- Takes some of the whine out of the exhaust air of a robot vacuum.
- It lies in a silencer chamber 18 mm wide and 19.5 mm high. Datum: the chamber's inner end, at floor level.
- Air enters at that end and leaves through a slanted mouth, 34 mm away on one side and 42 mm on the other.
- The fan turns at 21,000 rpm and has 9 blades, so its main tone is near 3.15 kHz.
- The air must keep at least half of the chamber's height free, or suction suffers.
- The air is filtered and warm. The part is fitted before the chamber is lowered over it, and must not reach the mouth.
- 60,000 a year.

Filling the chamber would quieten it best but would choke the fan. So the foam lies on the floor as a block 8 mm high, and the air streams over it through the remaining 11.5 mm.

It is 17 mm wide, which leaves 0.5 mm on each side. The chamber can then be lowered over it without catching. Its 22 mm of length starts about 10 mm from the inner end and stops short of the slanted mouth.

A quarter of the wavelength at 3.15 kHz is 27 mm, so 8 mm of foam can absorb only part of the tone. How much it helps is to be tested.

A steel-rule die cuts the block from sheet, with corners of 2 mm radius. Glue holds it against the air stream.

The part in build123d (millimetres):

```python
"""Wadding. The origin is the middle of its underside, on the chamber's floor and 21 mm from its inner end; x runs along the chamber toward the mouth."""

from build123d import *

WALL = 2
THIN = 1.5
THROAT_X = (-23.5, 32.5)
INLET_Z = (24, 39)
INTAKE_Z = (61, 72.6)
BOX_Y = 81.2
DUST_X = (-55, 76)
DUST_Y = 129.5
SEAL, SEAL_GAP = 2, 1.45  # the square foam ring round filter and lid, and the gap that it is squeezed into
OUTLET_X = (32, 74)
OUTLET_Z = (61.8, 68.1)
INTAKE_MOUTH = (INTAKE_Z[0] + THIN, 69.1)
INLET, OUTLET, DUCT, DUST = [(x1 - x0, z1 - z0) for (x0, x1), (z0, z1) in ((THROAT_X, INLET_Z), (OUTLET_X, OUTLET_Z), (OUTLET_X, INTAKE_MOUTH), (DUST_X, (BOX_Y + WALL, DUST_Y)))]
FOAM = {
    "inlet": ((INLET[0] + 10, INLET[1] + 10, 6), (*INLET, 3), 3),
    "outlet": ((OUTLET[0] + 10, OUTLET[1] + 9, 4), (*OUTLET, 1.5), 5),
    "duct": ((DUCT[0] + 7, DUCT[1] + 7, 3), (*DUCT, 1.5), 3),
    "box": ((*[v + 2 * (SEAL - SEAL_GAP) for v in DUST], 3 + SEAL - SEAL_GAP), (*[v - 2 * SEAL_GAP for v in DUST], 3 - SEAL_GAP), SEAL),
    "fan": ((33, 33, 16), (25, 25, 12), 1.5),
    "wadding": ((22, 17, 2), None, 8),
    "battery": ((110, 24, 3), None, 3),
}
kind = "wadding"

outer, hole, thickness = FOAM[kind]
with BuildPart() as cut:
    with BuildSketch():
        RectangleRounded(*outer)
        if hole:
            RectangleRounded(*hole, mode=Mode.SUBTRACT)
    extrude(amount=thickness)

result = cut.part
```
